Inertial sensors of up to 15 kg are tested on this rotating work surface, 320 across and flat within 0.02, which accelerates at 200 deg/s² on a motor of 2.5 N m rated torque. Customers' fixtures use M6 threads in eight equal rows, on circles of 135, 185, 235 and 285. Underneath is a spindle flange, 115 across, with a 49.97 pilot 5 high, eight M8 threads on a 95 circle that take 10 of screw, and a 6 mm dowel standing 8 proud at radius 47.5, 22.5° round. A cable comes up through the middle from a 45 well. When unused, a 69.6 cap, 3 thick, with four M3 button screws (heads 1.65 high) on a 60 circle, covers it below the working face. The table turns between arms 340 apart. Thirty a year, indoors.

Flatness calls for a stiff plate, and the motor for a light one. A disc of 7075-T6, 30 thick, weighs about 6.5 kg with its bore and holes cut. With the load as an equal disc, the inertia is ½ x 21.5 x 0.16² = 0.28 kg m², which takes 1.0 of the 2.5 N m.

The blank is sawn from bar and held by its own holes. The face side is milled first, then the back and its 50 H7 bore, and both faces are lapped flat and parallel.

The M6 threads are 14 deep and blind. The M8 heads sink 15, well under any fixture, and leave 15 of metal beneath them. M8 x 25 screws then reach the 10 that the flange allows.

The bore both centres the table and passes the cable. Round it, a 70 seat 5 deep takes the cap and its screws, 4.65 together. A blind hole of 6.1 fits over the dowel.

The model, in CadQuery:

```python
"""Table."""

import math
import cadquery as cq

EASY = 0.1  # play of the spindle's dowel in its hole here
LEAD = 0.5  # lead-in chamfer
PITCH = {3: 0.5, 4: 0.7, 5: 0.8, 6: 1, 8: 1.25, 10: 1.5}
CORE = {3: 2.5, 4: 3.3, 5: 4.2, 6: 5, 8: 6.8, 10: 8.5}
CLEAR = {3: 3.4, 4: 4.5, 5: 5.5, 6: 6.6, 8: 9, 10: 11, 12: 13.5}
COUNTERBORE = {3: 6, 4: 7.5, 5: 9.5, 6: 11, 8: 14, 10: 17.5}
POINT = 140  # carbide drills
RUN_ON = 3  # pitches of core hole under a blind thread


def polar(r, angle):
    return (r * math.cos(math.radians(angle)), r * math.sin(math.radians(angle)))


def circle(pcd, count, start=0):
    return [polar(pcd / 2, start + 360 * k / count) for k in range(count)]


LARGE_DOWEL = (6, 16)
COVER_THREAD = 7
TABLE_D, TABLE_T, TABLE_BORE, TABLE_SINK = 320, 30, 50, 15
ROWS, LOAD_FIRST, LOAD_PITCH, LOAD_THREAD = 8, 135, 25, 14  # M6
LOAD_HOLES = [p for k in range(4) for p in circle(LOAD_FIRST + 2 * LOAD_PITCH * k, ROWS)]
TABLE_PCD = 95
TABLE_SCREWS, TABLE_DOWEL = circle(TABLE_PCD, 8), polar(TABLE_PCD / 2, 22.5)
CAP_D = 70
CAP_SEAT = 5
CAP_SCREWS = circle(60, 4)


def turned(rows):
    """Solid of revolution about Z from (diameter, height) rows."""
    points = [(d / 2, z) for d, z in rows]
    return cq.Workplane("XZ").polyline(points).close().revolve(360, (0, 0, 0), (0, 1, 0))


def cone(d):
    """Height of a drill's point."""
    return d / 2 / math.tan(math.radians(POINT / 2))


def hole_form(*rows):
    d, floor = rows[0]
    return turned([(0, floor - cone(d)), *rows, (0, 0)])


def tapped(size, depth):
    floor = -depth - RUN_ON * PITCH[size]
    return hole_form((CORE[size], floor), (CORE[size], -depth), (size, -depth), (size, 0))


def drilled(d, depth):
    return hole_form((d, -depth), (d, 0))


def on(z, points, form):
    """Hole forms going down into a face at height z."""
    return (
        cq.Workplane("XY", origin=(0, 0, z))
        .pushPoints(points)
        .eachpoint(lambda loc: form.val().moved(loc), useLocalCoordinates=True)
    )


table = turned([
    (TABLE_BORE + 2 * LEAD, 0),
    (TABLE_D - 2 * LEAD, 0),
    (TABLE_D, LEAD),
    (TABLE_D, TABLE_T - LEAD),
    (TABLE_D - 2 * LEAD, TABLE_T),
    (CAP_D, TABLE_T),
    (CAP_D, TABLE_T - CAP_SEAT),
    (TABLE_BORE, TABLE_T - CAP_SEAT),
    (TABLE_BORE, LEAD),
])
table = table.cut(on(TABLE_T, LOAD_HOLES, tapped(6, LOAD_THREAD)))
table = (
    table.copyWorkplane(cq.Workplane("XY", origin=(0, 0, TABLE_T)))
    .pushPoints(TABLE_SCREWS)
    .cboreHole(CLEAR[8], COUNTERBORE[8], TABLE_SINK)
)
table = table.cut(on(TABLE_T - CAP_SEAT, CAP_SCREWS, tapped(3, COVER_THREAD)))
table = table.cut(
    drilled(LARGE_DOWEL[0] + EASY, LARGE_DOWEL[1] / 2 + 1)
    .rotate((0, 0, 0), (1, 0, 0), 180)
    .translate((*TABLE_DOWEL, 0))
)

result = table
```
